A servo motor's rotor carries three rows of four arc magnets, bonded to a steel hub 25 mm across and 72.6 mm long. Each magnet covers 80 degrees and runs from 12.55 to 17.15 mm radius. While the glue sets, the magnets push and pull each other round the hub. Something must hold every magnet within about half a degree of its place, and stay in the rotor afterwards.

The hub has four lengthwise slots, 2.05 mm wide and 1 mm deep, midway between the poles. A thin sleeve with a 34.6 mm bore later goes over everything. The part must not lead flux from one pole to the next. Top speed is 5,800 rpm. Four per rotor, so 4,800 a year.

A straight bar in each slot is enough, cut from drawn flat wire of 316 stainless, which is non-magnetic, and tumbled to take off the burrs.

It is 2 mm wide. Ten degrees between magnets is 2.19 mm at their inner edge, so each magnet has about 0.1 mm to move either way, or 0.4 degrees. The bar's play in its slot can add 0.1 degrees.

The bar is 5 mm high. One millimetre sits in the slot and four stand between the magnets, whose inner edges bear on its flanks. Its top lies at 16.5 mm radius, 0.8 mm under the sleeve. One 72 mm length serves all three rows, so they take their angle from the same bar.

At top speed a bar of 5.8 g pulls outward with about 30 N. Over the 144 mm² of the slot's floor that is 0.2 MPa on the glue.

The model, in CadQuery:

```python
"""Pole key. Non-magnetic; it stands in a slot of the hub and keeps the magnets of all three rows within half a degree."""

import cadquery as cq

LAM_T = 0.5
LAM_COUNT = 132
END_LAM_COUNT = 6
END_PACK = LAM_T * END_LAM_COUNT
STACK_L = LAM_T * LAM_COUNT + 2 * END_PACK
POLE_KEY_W = 2
POLE_KEY_H = 5

key = cq.Workplane("XY").box(POLE_KEY_H, POLE_KEY_W, STACK_L, centered=(True, True, False))

result = key
```
